This part holds the suction cups of a carton gripper and brings them vacuum. Datum: the centre of its underside.

Sixteen cups with M10×1 stems, 7 mm long, sit underneath in two rows at y = ±70, eight to a row, 105 mm apart. Two posts, 50 × 80 mm, stand on top at x = ±360, each with two M8 screws from below at y = ±22. A light sensor with an M12×1 thread looks down through the centre. Each row has its own vacuum hose, with an M10×1 fitting of 7 mm thread on top.

The carton weighs 40 kg. At 3 g it pulls with 1.2 kN, spread over the cups. They should stay in one plane within a millimetre. Avoid hoses to single cups: they get torn off. We need 400 a year.

Sixteen cups without sixteen hoses means an air channel along each row. Drilling two such holes through 860 mm is slow and wanders; an extrusion has them from the start, and 344 m a year justifies its die.

The section is a web 190 × 8 mm, thickened to a 26 × 26 mm rib over each row. An eight-sided channel, 10 mm across its corners, runs through each rib. The ribs also give stiffness. Between the posts, 1.2 kN bends the bar by about 0.6 mm; the bare web would sag about 9 mm.

Cup threads from below and one fitting thread per rib from above break into the channel. The short stems end before it, so air can pass. The four channel ends are tapped M12×1.5 for plugs. Between the ribs, the flat web gives the posts and the sensor their seats. Alloy 6063-T6 suits a section with small hollows. The bar is sawn, tapped and left bare.

CAD program (FreeCAD, mm):

```python
"""Suction bar."""

import math
import FreeCAD as App
import Part
from FreeCAD import Vector

CLEARANCE = {3: 3.4, 4: 4.5, 5: 5.5, 6: 6.6, 8: 9, 10: 11, 12: 13.5, 16: 17.5, 20: 22, 24: 26}
DRILL_POINT = 140
FRAME_X = 360
SUCTION_BAR, CHANNEL_RIB = (860, 190, 8), (26, 26)
CHANNEL_Y, CHANNEL_Z, CHANNEL_D = 70, 13, 10
CUP_ROW = 8
CUP_PITCH = 105

# Rotations that turn a tool's z out of the metal
FACING = {"+Z": App.Rotation(),
          "-Z": App.Rotation(Vector(1, 0, 0), 180),
          "+X": App.Rotation(Vector(0, 1, 0), 90),
          "-X": App.Rotation(Vector(0, 1, 0), -90)}


def point_of(d, angle=DRILL_POINT):
    return d / 2 / math.tan(math.radians(angle / 2))


def spun(profile):
    """A solid of revolution about z from corners (radius, z)."""
    points = [Vector(r, 0, z) for r, z in profile]
    face = Part.Face(Part.makePolygon(points + points[:1]))
    return face.revolve(Vector(0, 0, 0), Vector(0, 0, 1), 360)


def drilled(d, depth):
    return spun([(0, 0), (d / 2, 0), (d / 2, -depth), (0, -depth - point_of(d))])


def tapped(d, depth, pitch):
    pilot, deep = d - pitch, depth + 2 * pitch
    return spun([(0, 0), (d / 2, 0), (d / 2, -depth), (pilot / 2, -depth),
                 (pilot / 2, -deep), (0, -deep - point_of(pilot))])


def placed(tool, way, spots):
    """Copies of a tool at points, facing along an axis ("+X" to "-Z")."""
    return [tool.transformed(App.Placement(Vector(*spot), FACING[way]).toMatrix()) for spot in spots]


def grid(xs, ys, z=0):
    return [(x, y, z) for x in xs for y in ys]


def both(v):
    return -v, v


def prism(corners):
    """A bar of the full length from corners (y, z)."""
    points = [Vector(-SUCTION_BAR[0] / 2, y, z) for y, z in corners]
    return Part.Face(Part.makePolygon(points + points[:1])).extrude(Vector(SUCTION_BAR[0], 0, 0))


OIL_PLUG_D = 12
POST_SCREWS = grid(both(FRAME_X), both(22))
CUPS = grid([CUP_PITCH * (k - (CUP_ROW - 1) / 2) for k in range(CUP_ROW)], both(CHANNEL_Y))
VACUUM_PORTS = [(side * (SUCTION_BAR[0] / 2 - 34), -side * CHANNEL_Y, CHANNEL_RIB[1]) for side in (1, -1)]


def suction_outline():
    w, web, (rib_w, rib_h) = SUCTION_BAR[1] / 2, SUCTION_BAR[2], CHANNEL_RIB
    side = [(w, 0), (w, web), (CHANNEL_Y + rib_w / 2, web), (CHANNEL_Y + rib_w / 2, rib_h), (CHANNEL_Y - rib_w / 2, rib_h),
            (CHANNEL_Y - rib_w / 2, web)]
    return side + [(-y, z) for y, z in side[::-1]]


def channel_outline(y):
    angles = [math.radians(45 * k) for k in range(8)]
    return [(y + CHANNEL_D / 2 * math.cos(a), CHANNEL_Z + CHANNEL_D / 2 * math.sin(a)) for a in angles]


part = prism(suction_outline()).cut([prism(channel_outline(y)) for y in both(CHANNEL_Y)])

end_plug = tapped(OIL_PLUG_D, 13, pitch=1.5)
SUCTION_CUTS = [
    # Cups
    *placed(tapped(10, 15, pitch=1), "-Z", CUPS),
    # Vacuum ports
    *placed(tapped(10, 15, pitch=1), "+Z", VACUUM_PORTS),
    # End plugs
    *placed(end_plug, "+X", grid([SUCTION_BAR[0] / 2], both(CHANNEL_Y), CHANNEL_Z)),
    *placed(end_plug, "-X", grid([-SUCTION_BAR[0] / 2], both(CHANNEL_Y), CHANNEL_Z)),
    # Sensor
    *placed(tapped(12, SUCTION_BAR[2] + 2, pitch=1), "+Z", [(0, 0, SUCTION_BAR[2])]),
    # Post screws
    *placed(drilled(CLEARANCE[8], SUCTION_BAR[2] + 0.5), "-Z", POST_SCREWS),
]

result = part.cut(SUCTION_CUTS)
Part.show(result)
```
